Two slender plastic hangers inside a wafer pod's cover hold the pins of a swinging frame between them. If their lower ends spread by 4.4 mm, the pins can drop out. A cross-piece has to tie them together.

- Each hanger has two pegs, 3 mm across, pointing forward, 11 mm apart vertically. The pairs are 125 mm apart, centre to centre.
- The pegs stand 3.1 mm proud of the hangers' front face. Each has a barb on the side away from the middle, whose ledge lies 2 mm above that face and 1.9 mm from the peg's centre.
- The cover's front wall is 3.6 mm in front of the hangers.
- It is fitted from the front by hand, without tools or loose fasteners, and stays on in a knock.
- It lies in the operator's view of the wafers.
- Clean: no glue, no silicone; washed below 60 °C.
- 300 a year, and more for pods sold alone.

A flat strip that snaps over the barbs needs no screw and fits the shallow room. Clear polycarbonate keeps the wafers in view and is tough enough for a snap fit, and a flat piece moulds easily.

It is 1.9 mm thick, which leaves 0.1 mm of play under the barbs' ledges and 1.7 mm to the cover's wall. At a full 2 mm, a brace moulded only 0.05 mm too thick couldn't spring back behind the ledges. It is 136 mm long and 24 mm high at its ends.

At each end a slot, 3.1 mm wide and 14.3 mm high, takes both pegs of a hanger. It limits how far the hangers can spread, which is the brace's job. A solid edge couldn't pass the barbs, so I cut two slits at each slot's outer side, the first opening into it, and leave a strip 1.1 mm wide and 20 mm long between them. The barbs push it outward by 0.35 mm; it then springs back behind them. The second slit gives the strip 1 mm to move before it meets the solid rim beyond, so the hangers can spread by about 2 mm at most.

The pegs take up 11 + 3 = 14 mm of a slot's height and 3 mm of its width. A slot of just that size would jam on a small moulding error, so each has 0.3 mm of play in height and 0.1 mm in width. The strip begins 1.55 mm from the slot's middle, so even with the pegs 0.05 mm off it, against the slot's inner side, the barbs catch the strip by 1.9 - 0.05 - 1.55 = 0.3 mm.

CAD program (CadQuery, mm):

```python
"""Retainer brace."""

import cadquery as cq


def mirrored(half):
    """A closed outline from its half on the side of +u."""
    return [*half, *[(-u, v) for u, v in reversed(half) if u]]


CLIP_PLAY = 0.1
SUPPORT_X = 60
SUPPORT_T = 2.5
BRACE_H = 24
BRACE_HALF = 68
BRACE_T = 1.9  # the barbs' ledges lie at 2
PEG_D = 3
PEG_X = SUPPORT_X + SUPPORT_T
PEG_PITCH = 11
PITCH_PLAY = 0.3  # over the height of both pegs
BRACE_EAR_W, BRACE_EAR_H, BRACE_R, BRACE_SLIT, BRACE_STRIP = 11, 2.5, 2, 1, 1.1

strip_x = PEG_X + (PEG_D + BRACE_STRIP + CLIP_PLAY) / 2
slit_dx = (BRACE_STRIP + BRACE_SLIT) / 2

brace = (
    cq.Workplane("XY")
    .polyline(mirrored([(BRACE_HALF, -BRACE_H / 2), (BRACE_HALF, BRACE_H / 2), (BRACE_HALF - BRACE_EAR_W, BRACE_H / 2),
                        (BRACE_HALF - BRACE_EAR_W - 2 * BRACE_EAR_H, BRACE_H / 2 - BRACE_EAR_H)]))
    .close()
    .extrude(BRACE_T)
    .edges("|Z")
    .fillet(BRACE_R)
)

# the strip outside each slot springs over the barbs of a support's pegs
brace = (
    brace.faces(">Z").workplane(origin=(0, 0, 0))
    .rarray(2 * PEG_X, 1, 2, 1)
    .slot2D(PEG_PITCH + PEG_D + PITCH_PLAY, PEG_D + CLIP_PLAY, 90)
    .cutThruAll()
)
brace = (
    brace.faces(">Z").workplane(origin=(0, 0, 0))
    .pushPoints([(side * strip_x + dx, 0) for side in (-1, 1) for dx in (-slit_dx, slit_dx)])
    .slot2D(BRACE_H - 2 * BRACE_R, BRACE_SLIT, 90)
    .cutThruAll()
)

result = brace
```
